Two suspension seats outside a carrier's side walls push up together and bend its chassis across. A stiffener between the walls has to carry that bending through. x runs aft from the wheel axle, y sideways from the centre line, z up from the floor (mm).

- The moment at each wall is 330 N m, equal on both sides.
- Side walls: inner faces at y ±135. Base plate: 7.9 thick, top at z 27.9. All are weldable steel.
- Lengthwise there is room only from x 113.6, where a 57 mm guide column ends, to x 122, where a gearbox pad begins. Both are welded down beforehand; their beads are up to 7 high and lie within y ±50.
- A moving rod passes above at y -68 to -55, and comes down to about z 72.
- Yearly need: 300. Dry indoor use.

Only 8.4 mm are free lengthwise, so the rib is a single upright plate of 6.35 mm S355, laser cut and welded in last. It is 269 long: a plate of 270, exactly the distance between the walls, does not go in. The welds bridge the 0.5 that is left at each end. Both lower corners are taken off by 10 x 10, since square ones land on the beads where the walls are welded to the base plate; at up to 7 high, like the others, these hold the rib off the plate. That leaves 70 of its height to weld to each wall.

The rod sets the height in the middle: 38, which leaves about 6 mm under it. Toward the walls the rib rises to 80 over the last 40 mm, with R30 at the change, so the moment enters through a long weld.

A relief 104 wide and 8 high bridges the beads of column and pad. Without it the plate would not sit down. It cuts the rib off from the base plate there, but the moment is constant across the middle, so the two work as a couple. Their centres lie 27 apart: 330 N m / 27 mm = 12 kN, or about 64 N/mm² on average in the 30 x 6.35 that remains. This strip also bends along with the plate. If 200 mm of the plate's width work with it, the section has 146,000 mm⁴ and its top edge lies 39 from the common centre: 330,000 x 39 / 146,000 = 88 N/mm², a quarter of the 355 at which S355 yields. The relief's corners have R6.

The part in build123d (millimetres):

```python
"""Cross rib. Ties the side walls together under the moving rod. Its relief bridges the welds of the guide column and the gearbox pad.

Drawn flat: x is the brief's y, y the height above the base plate's top, and z the thickness, which runs aft from the brief's x 113.6."""

from build123d import *

T6 = 6.35
WALL_Y = 135
CROSS_RIB_H = (38, 80)
RIB_RISE = 40
RIB_BLEND = 30
CROSS_RIB_RELIEF = (104, 8, 6)
RIB_PLAY = 0.5  # at each wall, so that the rib drops in
RIB_CORNER = 10  # clears the beads between the walls and the base plate
CUT = Mode.SUBTRACT


def outline_of(points, radius=0.0, sharp=(), plane=Plane.XY):
    """A polygon with rounded corners, but for those whose numbers are in sharp."""
    with BuildSketch(plane) as outline:
        with BuildLine():
            Polyline(*points, close=True)
        make_face()
        if radius:
            fillet([outline.vertices().sort_by_distance((*p, 0))[0] for k, p in enumerate(points) if k not in sharp], radius)
    return outline.sketch


(low, root), (width, height, corner) = CROSS_RIB_H, CROSS_RIB_RELIEF
end = WALL_Y - RIB_PLAY
half = [(end - RIB_CORNER, 0), (end, RIB_CORNER), (end, root), (end - RIB_RISE, low)]
with BuildPart() as rib:
    with BuildSketch():
        add(outline_of(half + [(-y, z) for y, z in half[::-1]], RIB_BLEND, sharp=(0, 1, 2, 5, 6, 7)))
        RectangleRounded(width, 2 * height, corner, mode=CUT)
    extrude(amount=T6)

result = rib.part
```
